- A sacrificial buffer behind the end stops of a robot's shoulder and elbow. It stays whole in daily use and gives way in a crash.
- Datum: a flat seat in a casting, with one M4 thread in its middle, 7 mm deep.
- At the far end sits a bought rubber pad, 15 mm wide and 5 mm thick, on a 12 mm plug 3 mm long that is pressed in. The pad's face must lie 31 mm from the seat.
- At the shoulder the buffers stand in pairs, 19 mm apart; at the elbow they stand singly.
- Daily load: 800 N m at 99 mm radius on two buffers, or 4 kN each along the axis.
- Crash: 168 J each, with no more than about 15 kN passed into the casting.
- Replaced on site with hand tools.
- Six per robot: 1,800 a year, plus spares.

Absorbing 168 J in so little length calls for a force that stays nearly level while the piece shortens. A thin tube that folds does this, and a solid post does not. I choose 6063-T6, which is ductile enough to fold, turned and parted off the bar and then anodised.

The length is 31 - 5 = 26 mm. The pad sets the outside at 15 mm and its plug the bore at 12 mm, so the wall is 1.5 mm and the section 64 mm². At about 200 MPa it yields near 13 kN, under the casting's limit. The daily 4 kN gives only 63 MPa.

A 2 mm floor takes an M4 button screw, driven down the bore before the pad goes in. Between floor and plug 21 mm are free. Folding two thirds of that, 14 mm, takes up 13 × 14 = 182 J. The margin is small and the force is only worked out, so it needs a crush test.

CAD program (OpenSCAD, mm):

```openscad
// Short crush tube.

$fn = 96;

PAD_D = 15;
CRUSH_BORE = 12;
CRUSH_FLOOR = 2;
CRUSH_SHORT = 26;
CRUSH_BOLT_D = 4.5;  // M4 clearance
CHAMFER = 0.3;

module crush_profile(length) {
    polygon([
        [PAD_D / 2, 0],
        [PAD_D / 2, length - CHAMFER],
        [PAD_D / 2 - CHAMFER, length],
        [CRUSH_BORE / 2 + CHAMFER, length],
        [CRUSH_BORE / 2, length - CHAMFER],
        [CRUSH_BORE / 2, CRUSH_FLOOR],
        [CRUSH_BOLT_D / 2, CRUSH_FLOOR],
        [CRUSH_BOLT_D / 2, 0]
    ]);
}

rotate_extrude() crush_profile(CRUSH_SHORT);
```
